Film comes on cardboard cores, 76 inside and 92 outside, that vary a little. A hub in each end lets the roll turn on a fixed 17 mm shaft. The operator changes rolls by hand.

Measure outward from the core's end face.

- Must centre the core without slip or tools, and pull out by hand.
- Runs on one 6003 bearing: 35 outside, 17 bore, 10 wide. At one end of the roll, a collar with a 22 mm nose, 1.5 long, holds the bearing by its inner ring from outside.
- At the other end, a steel washer, 50 across and fixed against turning, is pressed on the hub's outer face with 100 N. It should give about 0.4 N m of drag and must not rub on the bearing.
- Rolls weigh up to 8 kg, shared by two hubs.
- Both ends take the same part: 600 a year.

A plain spigot would be loose in one core and tight in the next, so the hub is a cone. It grows from 72 at its tip, 25 inside the core, to 76.5 just outside it. A 76 core wedges on at its very edge. Behind the cone an 84 mm rim stands 2 clear of the core's end, so fingers can pull on it.

Acetal is turned from bar in one piece. It slides well on steel, so the hub's outer face can serve as the brake's friction surface. The washer rubs between the 35 mm seat and its own 50 mm edge, at a mean radius of 21. With friction taken as 0.2, 100 N x 0.2 x 0.021 m gives 0.42 N m.

The bearing seat is 34.92, a light press fit in plastic, and 10.5 deep. The bearing lies 0.5 below the face, out of the washer's way.

The model, in OpenSCAD:

```openscad
// Reel hub. Its cone wedges into the very edge of the core, at z = 0, and is pulled out by the rim; the seat takes a bearing 6003.

$fn = 180;

HUB_FLANGE = 6;
HUB_D = 84;
HUB_CONE = [72, 76.5];
HUB_CONE_Z = [-25, 2];
HUB_BORE_D = 30;
REEL_BEARING_D = 35;
REEL_SEAT = 10.5;

seat = REEL_BEARING_D - 0.08;
tip = HUB_CONE_Z[0];
rim = HUB_CONE_Z[1];

// A closed profile of [diameter, height], revolved.
module turned(profile) {
    rotate_extrude()
        polygon([for (p = profile) [p[0] / 2, p[1]]]);
}

module hub() {
    turned([
        [HUB_BORE_D, tip],
        [HUB_CONE[0], tip],
        [HUB_CONE[1], rim],
        [HUB_D, rim],
        [HUB_D, HUB_FLANGE],
        [seat, HUB_FLANGE],
        [seat, HUB_FLANGE - REEL_SEAT],
        [HUB_BORE_D, HUB_FLANGE - REEL_SEAT]
    ]);
}

hub();
```
